- The part covers the right side of an air-filled toy dinosaur's trunk, between shoulder and tail, above the leg.
- Datum: floor, midway between the feet; x to the tail, y to the toy's right, mm.
- Back: sewn to the left flank in the plane y = 0, from about (x 46, z 834) to (x 603, z 652).
- Bottom: sewn in a plane from (x -6, z 546) to (x 565, z 441). At this seam the thigh stands out to about y = 258, and further down to 292. Behind the thigh the tail's underside is sewn over the flank, up to a line from (x 255, z 498) to (x 579, z 523).
- Front and rear: sewn to the shoulder and tail panels in planes square to the bottom one, 580 apart. At the front seam the trunk's half width is about 202 and the top of the thigh's about 237; at the rear the trunk's is about 126.
- Air pressure 400 Pa; the toy is folded after use.
- The toy may be 650 wide.
- Quantity: 50,000 a year.

Four seams frame this panel, but the body between them has to pass from a broad chest over the hip to a slim tail. I carry the top of the thigh up into the flank, so that one cloth covers the hip and the leg does not look stuck on. As drawn, the thigh still leaves the trunk in an inward crease of about 40 degrees, some 80 mm above the bottom seam. Nothing ties the cloth in there, so the air will push the crease out into a rounder hip. Behind it the trunk tapers to the rear seam.

One piece covers the whole 580 mm. Splitting it over the hip would make shaping easier, but would add a seam that leaks in the most visible place. The cloth is coated fabric, 0.25 mm thick, cut flat 6 mm outside the seams and sewn limp; the air gives it its shape. The hip curves both ways, which flat cloth does not follow by itself, so the pattern needs short darts from its edges. They are not drawn, and must be settled on a sewn sample before the cloth is cut in quantity.

The trunk's radius is about 0.2 m, so 400 Pa pulls with 80 N/m: 0.3 MPa in the cloth, which sets no limit. The edges are drawn without their allowances, 0.1 mm back from each seam plane, so that the panels there butt without overlapping; only the tail's underside lies over this cloth.

The part in FreeCAD (millimetres):

```python
"""Right flank. Its origin is the toy's x -65, y 0, z 557; z = 0 is the plane of the bottom seam, and x falls 10.4 degrees toward the tail."""

import math
import FreeCAD as App
import Part
from FreeCAD import Vector

CLOTH = 0.25
SEAM = 0.1  # each panel stands back so far from a butt seam; the stitches and the 6 mm allowances are not drawn
FAR = 2000
TRUNK = [(-118, 1150, -262, 1140, 66), (-92, 1060, -304, 1039, 97), (-60, 963, -310, 931, 116), (-13, 877, -316, 814, 140),
         (57, 828, -302, 683, 166), (136, 811, -232, 525, 196), (227, 791, -85, 410, 203), (337, 749, 109, 363, 197),
         (445, 692, 344, 364, 169), (561, 654, 527, 397, 133), (744, 644, 751, 446, 100), (956, 643, 965, 508, 67),
         (1149, 629, 1152, 549, 39), (1264, 592, 1259, 551, 20), (1357, 547, 1355, 539, 4)]
LEG = [(65, -179, 163, 1.5, 192, 0.85, -3), (105, -159, 164, 3, 185, 0.5, -3), (148, -98, 155, 4, 170, 0.15, -3),
       (196, -71, 139, 5, 184, 0, -2), (263, -109, 141, 2, 248, 0, 18), (340, -122, 179, -10, 285, 0, 26), (420, -118, 226, -16, 292, 0, 27),
       (500, -103, 264, -18, 272, 0, 27), (570, -60, 267, -16, 234, 0, 21), (630, 30, 230, -8, 178, 0, 8), (660, 105, 170, 55, 110, 0, 0)]
HIP_SEAM = (-65, 557, 10.4)
SHOULDER, RUMP = 60, 640  # seams round the body, along the hip seam
RIM_Z = 31
SOLE = [(-158, -1), (-150, -128), (-60, -186), (140, -140), (160, -1)]
SOLE_R = 55


def smooth(rows, count):
    """So many rows, on smooth curves through the given ones."""
    steps = [math.dist(a, b) for a, b in zip(rows, rows[1:])]
    rates = [[(v - u) / h for u, v in zip(a, b)] for a, b, h in zip(rows, rows[1:], steps)]
    slopes = [[(p * k + q * h) / (h + k) for p, q in zip(a, b)] for a, b, h, k in zip(rates, rates[1:], steps, steps[1:])]
    first, last = ([1.5 * r - 0.5 * s for r, s in zip(rates[k], slopes[k])] for k in (0, -1))
    slopes = [first, *slopes, last]
    out = []
    for i in range(count):
        s = i * len(steps) / (count - 1)
        k = min(int(s), len(steps) - 1)
        t, h = s - k, steps[k]
        out.append([(1 + 2 * t) * (1 - t) ** 2 * a + t * (1 - t) ** 2 * h * p + t * t * (3 - 2 * t) * b + t * t * (t - 1) * h * q
                    for a, b, p, q in zip(rows[k], rows[k + 1], slopes[k], slopes[k + 1])])
    return out


def around(count, full=0.0):
    """Points round a unit circle; full pushes its four shoulders out."""
    turns = [(k + 0.5) * 2 * math.pi / count for k in range(count)]
    return [((1 + full * math.sin(2 * t) ** 2) * math.cos(t), (1 + full * math.sin(2 * t) ** 2) * math.sin(t)) for t in turns]


def oval_ring(ax, az, bx, bz, y, half):
    return [Vector((ax + bx + u * (ax - bx)) / 2, v * half - y, (az + bz + u * (az - bz)) / 2) for u, v in around(12)]


def sole_outline():
    """The left sole's outline, with rounded corners."""
    corners = [Vector(x, y, 0) for x, y in SOLE]
    arcs = []
    for k, corner in enumerate(corners):
        a = (corners[k - 1] - corner).normalize()
        b = (corners[(k + 1) % len(corners)] - corner).normalize()
        half = a.getAngle(b) / 2
        reach = SOLE_R / math.tan(half)
        middle = corner + (a + b).normalize() * (SOLE_R / math.sin(half) - SOLE_R)
        arcs.append((corner + a * reach, middle, corner + b * reach))
    edges = []
    for k, arc in enumerate(arcs):
        edges.append(Part.Arc(*arc).toShape())
        edges.append(Part.makeLine(arc[2], arcs[(k + 1) % len(arcs)][0]))
    return Part.Wire(edges)


def sole_ring():
    """Points round the sole, brought to a box from -1 to 1."""
    edge = sole_outline()
    box = edge.BoundBox
    center = Vector(box.Center)
    rays = [Part.makeLine(center, center + Vector(u * box.XLength, v * box.YLength, 0)) for u, v in around(48)]
    points = [edge.distToShape(ray)[1][0][0] - center for ray in rays]
    return [(p.x * 2 / box.XLength, p.y * 2 / box.YLength) for p in points]


def leg_ring(sole, z, x0, x1, y0, y1, keep, lead):
    blend = [(u + keep * (p - u), v + keep * (q - v)) for (p, q), (u, v) in zip(sole, around(48, 0.03))]
    return [Vector((x0 + x1 + u * (x1 - x0)) / 2 + lead * v, (v * (y1 - y0) - y0 - y1) / 2, z) for u, v in blend]


def grown(rings, grow):
    """The rings moved out square to the surface that they span. The first and the last stay flat."""
    out, last = [], len(rings) - 1
    middles = [sum(ring, Vector()) * (1 / len(ring)) for ring in rings]
    for i, ring in enumerate(rings):
        before, after, moved = rings[max(i - 1, 0)], rings[min(i + 1, last)], []
        for k, p in enumerate(ring):
            normal = (ring[(k + 1) % len(ring)] - ring[k - 1]).cross(after[k] - before[k]).normalize()
            normal = normal * math.copysign(1, normal.dot(p - middles[i]))
            if i in (0, last):
                end = (ring[0] - middles[i]).cross(ring[len(ring) // 4] - middles[i]).normalize()
                end = end * math.copysign(1, end.dot(middles[i] - middles[1 if i == 0 else -2]))
                lean = normal.dot(end)
                normal = end + (normal - end * lean) * (1 / (1 + lean))
            moved.append(p + normal * grow)
        out.append(moved)
    return out


def spline(points, first, last):
    """A cubic spline through evenly timed points, with the given speeds at its ends."""
    n = len(points) - 1
    shares, speeds = [0.0], [first]
    for k in range(1, n):
        shares.append(1 / (4 - shares[-1]))
        speeds.append(((points[k + 1] - points[k - 1]) * 3 - speeds[-1]) * shares[-1])
    speeds.append(last)
    for k in range(n - 1, 0, -1):
        speeds[k] = speeds[k] - speeds[k + 1] * shares[k]
    poles = [points[0], points[0] + first * (1 / 3)]
    poles += [points[k] * 2 - points[k + 1] + (speeds[k] * 2 + speeds[k + 1]) * (1 / 3) for k in range(1, n)]
    poles += [points[n] - last * (1 / 3), points[n]]
    curve = Part.BSplineCurve()
    curve.buildFromPolesMultsKnots(poles, [4] + [1] * (n - 1) + [4], [float(k) for k in range(n + 1)], False, 3)
    return curve.toShape()


def loop(ring):
    """A smooth closed wire through the points, in four quarters."""
    count, quarter = len(ring), len(ring) // 4

    def way(k):
        return ((ring[(k + 1) % count] - ring[k - 1]) * 8 - (ring[(k + 2) % count] - ring[k - 2])) * (1 / 12)

    return Part.Wire([spline((ring + ring)[k:k + quarter + 1], way(k), way((k + quarter) % count))
                      for k in range(0, count, quarter)])


def rings_of(name):
    if name == "trunk":
        return [oval_ring(*row[:4], 0, row[4]) for row in smooth(TRUNK, 29)]
    box = sole_outline().BoundBox
    feet = [(RIM_Z - drop, box.XMin + drop / 3, box.XMax - drop / 4, -box.YMax, -box.YMin - drop / 5, 1, 0) for drop in (20, 0)]
    sole = sole_ring()
    return [leg_ring(sole, *row) for row in smooth(feet + LEG, 25)]


def balloon(name, grow):
    """One part of the inflated figure as a solid, grown all round."""
    return Part.makeLoft([loop(ring) for ring in grown(rings_of(name), grow)], True, False, False, 8)


def figure(grow):
    return balloon("trunk", grow).fuse(balloon("leg", grow))


def seam_frame(x, z, fall):
    return App.Placement(Vector(x, 0, z), App.Rotation(Vector(0, 1, 0), fall))


def window(more=0.0):
    """The room between a panel's seams."""
    return Part.makeBox(RUMP - SHOULDER - 2 * SEAM + 2 * more, FAR, FAR,
                        Vector(SHOULDER + SEAM - more, more - SEAM - FAR, SEAM - more))


def filled(cloth, more=0.0):
    """What a panel encloses, in its own frame, with so much of its cloth."""
    frame = seam_frame(*HIP_SEAM)
    room = figure(cloth).common(window(more).transformed(frame.toMatrix()))
    return max(room.Solids, key=lambda s: s.Volume).transformed(frame.inverse().toMatrix())


def panel():
    """A panel of cloth as the air holds it: of the left side, if there are two."""
    outside, inside = filled(CLOTH), filled(0, more=2)
    return outside.cut(inside)


left = panel()

result = left.mirror(Vector(0, 0, 0), Vector(0, 1, 0))
Part.show(result)
```
